A drone's tail motor bolts to an aluminium collar that closes the tail cone. I'd like its speed controller to ride on that collar and come out with it.

Datum: the collar's axis, and the shoulder where the cone ends. The collar's 46 mm bore is open from 14 ahead of the shoulder to 15 behind it, where a wall carries the motor on four M4 screws, 10.6 mm each way from the axis. A key must reach those from the front once the controller is off.

The controller is 26 x 56 and 10 thick, plus 8 mm fins with a 25 x 25 x 10 fan on them; together they weigh 60 g. The cone leaves a radius of 27. Cooling air has to pass, and the controller may reach 75 °C.

The four screws leave a free band across the middle of the bore, and the sled lives in it. It is a trough 72 mm long, from 76 to 4 mm ahead of the shoulder. Its floor's back lies 7.5 mm to one side of the axis and its walls end 5 mm to the other, so a key passes on both sides to the screws at 10.6.

The floor and walls are 2 mm thick. Inside it is 26.6 wide for the 26 mm controller. With the floor's face 5.5 off the axis, the fan's outer corners come to a radius of 25.7, inside the cone's 27.

Over the last 10 mm the trough grows wings that follow the bore with 0.1 mm for glue. The rest of the bore stays open for air. Sintered PA12 stands the 75 °C at a load of 60 g, and makes trough and wings in one piece.

The part in CadQuery (millimetres):

```python
"""Controller sled. Holds the pusher's controller in the cooling air, and comes out with the collar. With the controller peeled off, a key reaches the motor's screws on both sides of it"""

import cadquery as cq

CONTROLLER = (26, 56, 10)
SPIGOT_LENGTH = 14
COLLAR_BORE = 46
SLED_SPAN, SLED_FACE, SLED_WALL, SLED_EDGE = (-76, -4), -5.5, 2, 5  # along the collar, and across it


def block(x0, x1, y0, y1, z0, z1):
    return cq.Workplane("XY", origin=(x0, y0, z0)).box(x1 - x0, y1 - y0, z1 - z0, centered=False)


half, back = CONTROLLER[0] / 2 + 0.3, SLED_FACE - SLED_WALL
sled = (
    cq.Workplane("XY", origin=(0, 0, -SPIGOT_LENGTH))
    .circle((COLLAR_BORE - 0.2) / 2)
    .extrude(SLED_SPAN[1] + SPIGOT_LENGTH)
    .intersect(block(-COLLAR_BORE, COLLAR_BORE, back, SLED_EDGE, -SPIGOT_LENGTH, SLED_SPAN[1]))
    .union(block(-half - SLED_WALL, half + SLED_WALL, back, SLED_EDGE, *SLED_SPAN))
    .cut(block(-half, half, SLED_FACE, SLED_EDGE, *SLED_SPAN))
)

result = sled
```
